We need the ring that seals a vacuum spool to a wafer furnace. Depths are from its seal face, radii from the spool's axis and angles from the exhaust port.

- It holds an FKM O-ring, 221.6 x 5.33 mm, against the furnace's flat face.
- Swing bolts stand at 90 and 270 degrees, radius 141 mm. Each needs 24 mm of width, and the ring must come off with them in place.
- A locating pin at 180 degrees, radius 146.5 mm, needs 10 mm of width.
- The barrel, a rolled shell 211 mm inside and 217 mm outside, ends at depth 6.5 mm.
- The port tube, 76.1 mm outside, runs out radially with its axis at depth 47.5 mm.

Air pressure presses the joint with 4.2 kN. Inside are vacuum, silane and phosphine, up to 150 °C. The barrel joint must trap no gas. Limit: 340 mm across. Yearly need: 60.

The O-ring sets the inner half of this ring. A groove 224 mm inside diameter stretches it by 1% onto the inner wall, where the atmosphere pushes it. At 3.9 mm deep the squeeze is (5.33 - 3.9)/5.33 = 27%, reached when the faces meet.

The ring is 304L, 305 x 14 mm, plasma cut from plate, then turned and milled. Open slots 24 mm wide let the bolts swing clear, and a 10 mm notch takes the pin. There are also four blind M3 holes near the rim.

The barrel fits a 217.6 mm socket, 7.5 mm deep, and is welded at the flush 211 mm bore, so the socket's gap opens to the air. A 76.5 mm relief for the port tube cuts 4.75 mm into the underside. It leaves 5.35 mm under the groove. Face and groove are turned after welding, so warp doesn't reach the seal.

The model, in CadQuery:

```python
"""Upper flange. Underside on z = 0, seal face up."""

from math import cos, radians, sin, tan
import cadquery as cq

FLANGE_D = 305
HEIGHT = 95  # seal face to seal face
BORE = 211
BOLT_R = 141  # the two slots lie in line, square to the port
BOLT_ANGLES = (90, 270)
EDGE = 0.5  # chamfer on rims and bores
FIT = 0.6  # play of the barrel's socket on the diameter, for a rolled shell
LEAD = 1  # lead-in on the barrel's ends and on the mouths of its sockets
BARREL_WALL = 3
BARREL_D = BORE + 2 * BARREL_WALL
SOCKET_D = BARREL_D + FIT
LEDGE = 6.5  # each seal face to the barrel's end
UPPER_T = 14
UPPER_Z = HEIGHT - UPPER_T
GROOVE_D, GROOVE_W, GROOVE_DEPTH = 224, 6.1, 3.9  # inside diameter and width at the floor
GROOVE_FLANK, GROOVE_CORNER, GROOVE_EDGE = 5, 0.5, 0.25  # degrees, radius at the floor, chamfer at the mouth
GROOVE_MOUTH = GROOVE_W + 2 * GROOVE_DEPTH * tan(radians(GROOVE_FLANK))
SLOT_W, SLOT_CORNER = 24, 6
NOTCH_W, NOTCH_CORNER, NOTCH_ANGLE = 10, 1, 180
RIM_R = 146.5  # centres of the notch and the four small holes
RIM_ANGLES = (120, 174, 186, 240)
RIM_CSK = 4
RIM_THREAD, RIM_THREAD_L = 3, 6  # M3, blind
RIM_DRILL, RIM_DRILL_L = 2.5, 9
CUTOUTS = [*[(SLOT_W, SLOT_CORNER, BOLT_R, angle) for angle in BOLT_ANGLES],
           (NOTCH_W, NOTCH_CORNER, RIM_R, NOTCH_ANGLE)]
TUBE_D = 76.1
SEAT_D = TUBE_D + 0.4  # diameter of the relief, 0.4 mm over the tube
PORT_Z = HEIGHT / 2


def polar(radius, angle):
    return radius * cos(radians(angle)), radius * sin(radians(angle))


flange = cq.Workplane("XY").circle(FLANGE_D / 2).extrude(UPPER_T)
for width, corner, radius, angle in CUTOUTS:
    slot = (
        cq.Workplane("XY")
        .center(radius + width, 0)
        .slot2D(3 * width, width)
        .extrude(UPPER_T)
        .rotate((0, 0, 0), (0, 0, 1), angle)
    )
    mouth = cq.Vector(*polar(FLANGE_D / 2, angle), UPPER_T / 2)
    flange = (
        flange.cut(slot)
        .edges("|Z")
        .sort(lambda e: (e.Center() - mouth).Length)[:2]
        .fillet(corner)
    )
flange = flange.faces("|Z").edges().chamfer(EDGE)

# bore and barrel's socket
bore = (
    cq.Workplane("XZ")
    .polyline([
        (0, 0),
        (SOCKET_D / 2 + LEAD, 0),
        (SOCKET_D / 2, LEAD),
        (SOCKET_D / 2, UPPER_T - LEDGE),
        (BORE / 2, UPPER_T - LEDGE),
        (BORE / 2, UPPER_T - EDGE),
        (BORE / 2 + EDGE, UPPER_T),
        (0, UPPER_T),
    ])
    .close()
    .revolve(360, (0, 0), (0, 1))
)
flange = flange.cut(bore)

# O-ring groove
groove_r = (GROOVE_D + GROOVE_W) / 2
groove_z = UPPER_T - GROOVE_DEPTH
groove = (
    cq.Workplane("XZ")
    .polyline([
        (groove_r - GROOVE_W / 2, groove_z),
        (groove_r + GROOVE_W / 2, groove_z),
        (groove_r + GROOVE_MOUTH / 2, UPPER_T),
        (groove_r - GROOVE_MOUTH / 2, UPPER_T),
    ])
    .close()
    .revolve(360, (0, 0), (0, 1))
)
flange = (
    flange.cut(groove)
    .edges("%CIRCLE")
    .filter(lambda e: abs(e.Center().z - groove_z) < 0.01)
    .fillet(GROOVE_CORNER)
)
flange = (
    flange.faces(">Z")
    .edges("%CIRCLE")
    .filter(lambda e: abs(e.radius() - groove_r) < GROOVE_W)
    .chamfer(GROOVE_EDGE)
)

rim_points = [polar(RIM_R, angle) for angle in RIM_ANGLES]
flange = (
    flange.faces(">Z")
    .workplane(origin=(0, 0, UPPER_T))
    .pushPoints(rim_points)
    .cskHole(RIM_THREAD, RIM_CSK, 90, RIM_THREAD_L)
    .pushPoints(rim_points)
    .hole(RIM_DRILL, RIM_DRILL_L)
)

# relief for the tube
relief = (
    cq.Workplane("YZ", origin=(0, 0, PORT_Z - UPPER_Z))
    .circle(SEAT_D / 2)
    .extrude(FLANGE_D / 2)
)
result = flange.cut(relief)
```
